We need the piece that insulates the rear half of a ten-pole stator from its coils and carries the board that joins them. Take the stack's rear face as zero and the motor's axis as centre.

The stack is 15 mm long; another insulator comes from the far end to meet this one halfway. Pole necks are 2.6 mm wide, and one points straight up. The slots between them run from 12.2 to 16 mm radius. A 0.8 mm needle winds the coils in place, passing up the middle of each slot, and the turns build 1.8 mm high over each pole.

The board is 0.8 mm thick and lies 3.3 mm above the stack. It has four 1.3 mm holes on a 16.1 mm radius, at 72, 108, 252 and 288°, and must stay put without screws. Expect 95 °C in the windings. Quantity: 3,000 a year.

Ten slot liners, their end covers and the board's supports can be one moulding. Heat-stabilised PA6 stands the 95 °C, is tough in thin walls, and can be formed again with heat.

The liners are 0.72 mm thick at the stack's face and 7.45 mm long, so the two insulators meet without fouling. Half a degree of draft thins them to about 0.6 mm at the tip. They cover the slot's bottom, the pole's flanks and the backs of the pole shoes.

Above the stack, an inner fence and an outer rim, both 3.3 mm high, keep the turns in place. The fence is open for 1.1 mm at each slot, so the 0.8 mm needle passes.

Four 1.2 mm pegs go through the board. Heat spreads their ends into heads 2 mm across, which cannot pull back through the 1.3 mm holes. Fence, rim and the pads under the pegs are level, and the board rests on them.

The part in build123d (millimetres):

```python
"""Insulator. The rear one, with its pegs heat-staked over the board."""

from math import asin, cos, degrees, radians, sin, tan
from build123d import *

STACK_LENGTH = 15
POLES = 10
POLE_PITCH = 360 / POLES
POLE_ANGLES = [90 + k * POLE_PITCH for k in range(POLES)]
SLOT_ANGLE = POLE_ANGLES[0] + POLE_PITCH / 2
ROTOR_D, AIR_GAP = 22, 0.05  # the rotor is ground h6, the stator honed H6
STATOR_BORE = ROTOR_D + 2 * AIR_GAP
POLE_WIDTH, SHOE_BACK, SLOT_R, SLOT_FILLET = 2.6, 12.2, 16, 0.5
LINER, LINER_PLAY, LINER_DRAFT = 0.72, 0.05, 0.5
LINER_LENGTH = STACK_LENGTH / 2 - 0.05  # the two insulators meet in the middle of each slot
NEEDLE_WAY = 1.1  # kept free up the middle of each slot, between liners, fences and finished coils, for a 0.8 winding needle
INSULATOR_HEIGHT, FENCE_R, RIM_R = 3.3, SHOE_BACK + LINER_PLAY, SLOT_R - LINER_PLAY
PEG_D, PEG_R, PEG_PAD_D, PEG_ANGLES = 1.2, 16.1, 1.8, (72, 108, 252, 288)
PEG_PROUD, PEG_HEAD_D = 1.2, 2  # what stands above the board is staked to a head
BOARD_THICKNESS = 0.8


def polar(r, angle):
    return r * cos(radians(angle)), r * sin(radians(angle))


def half_section(points):
    """The (r, z) outline of a turned piece."""
    with BuildSketch(Plane.XZ) as section:
        Polygon(*points, align=None)
    return section.sketch


UP = (Align.CENTER, Align.CENTER, Align.MIN)
PEGS = [polar(PEG_R, a) for a in PEG_ANGLES]


def slot_corners(inset):
    """Where a pole's flank meets the shoe's back and the slot's bottom, so far inside the slot that lies on +x."""
    a, flank, back, r = radians(POLE_PITCH / 2), POLE_WIDTH / 2 + inset, SHOE_BACK + inset, SLOT_R - inset
    return (back, back * tan(a) - flank / cos(a)), polar(r, degrees(a - asin(flank / r)))


def other_side(point):
    return point[0], -point[1]


def liner_outline(thinner):
    """The C that lines the slot on +x: bottom, flanks and the backs of both shoes; its draft makes it thinner toward the tip."""
    with BuildSketch() as liner:
        with BuildLine():
            lips = []
            for inset in (LINER_PLAY + thinner, LINER_PLAY + LINER - thinner):
                shoe, bottom = slot_corners(inset)
                lips.append((shoe[0], NEEDLE_WAY / 2 + thinner))
                Polyline(lips[-1], shoe, bottom)
                ThreePointArc(bottom, (SLOT_R - inset, 0), other_side(bottom))
                Polyline(*map(other_side, (bottom, shoe, lips[-1])))
            Line(*lips)
            Line(*map(other_side, lips))
        make_face()
        fillet(liner.vertices().sort_by(Axis.X)[-2:], SLOT_FILLET)
    return liner.sketch


def fence_outline(r):
    """A face toward each pole and each slot."""
    with BuildSketch() as outline:
        RegularPolygon(r, 2 * POLES, major_radius=False, rotation=POLE_PITCH / 4)
    return outline.sketch


def needle_ways(first):
    """The strip up the middle of each slot; first is the angle of one."""
    with BuildSketch() as ways:
        with PolarLocations(STATOR_BORE / 2, POLES, first):
            Rectangle(SLOT_R - STATOR_BORE / 2, NEEDLE_WAY, align=(Align.MIN, Align.CENTER))
    return ways.sketch


def insulator_body():
    """Caps one end of the stack (z = 0), lines the slots below it, and fences the coil ends above it."""
    lean = INSULATOR_HEIGHT * tan(radians(LINER_DRAFT))
    with BuildPart() as insulator:
        revolve(half_section([(RIM_R - LINER, 0), (RIM_R, 0), (RIM_R - lean, INSULATOR_HEIGHT), (RIM_R - LINER + lean, INSULATOR_HEIGHT)]), Axis.Z)  # outer rim
        with Locations(PEGS):  # pads for the board's pegs
            Cone(PEG_PAD_D / 2 - lean, PEG_PAD_D / 2 - 2 * lean, INSULATOR_HEIGHT, align=UP)
        with BuildSketch():  # covers over the poles
            with PolarLocations(FENCE_R + LINER / 2, POLES, POLE_ANGLES[0]):
                Rectangle(RIM_R - FENCE_R - LINER - 0.1, POLE_WIDTH + 2 * (LINER_PLAY + LINER), align=(Align.MIN, Align.CENTER))
        extrude(amount=LINER)
        with BuildSketch():  # inner fences
            add(fence_outline(FENCE_R + LINER))
            add(fence_outline(FENCE_R), mode=Mode.SUBTRACT)
            add(needle_ways(SLOT_ANGLE), mode=Mode.SUBTRACT)
        extrude(amount=INSULATOR_HEIGHT, dir=(0, 0, 1), taper=LINER_DRAFT)
        liner = loft([liner_outline(0), Pos(0, 0, -LINER_LENGTH) * liner_outline(LINER_LENGTH * tan(radians(LINER_DRAFT)))], ruled=True, mode=Mode.PRIVATE)
        with PolarLocations(0, POLES, SLOT_ANGLE):
            add(liner)
    return insulator.part


with BuildPart() as insulator:
    add(insulator_body())
    with Locations((0, 0, INSULATOR_HEIGHT)), Locations(PEGS):
        Cylinder(PEG_D / 2, BOARD_THICKNESS, align=UP)
        with Locations((0, 0, BOARD_THICKNESS)):
            Cylinder(PEG_HEAD_D / 2, PEG_PROUD * (PEG_D / PEG_HEAD_D) ** 2, align=UP)

result = insulator.part
```
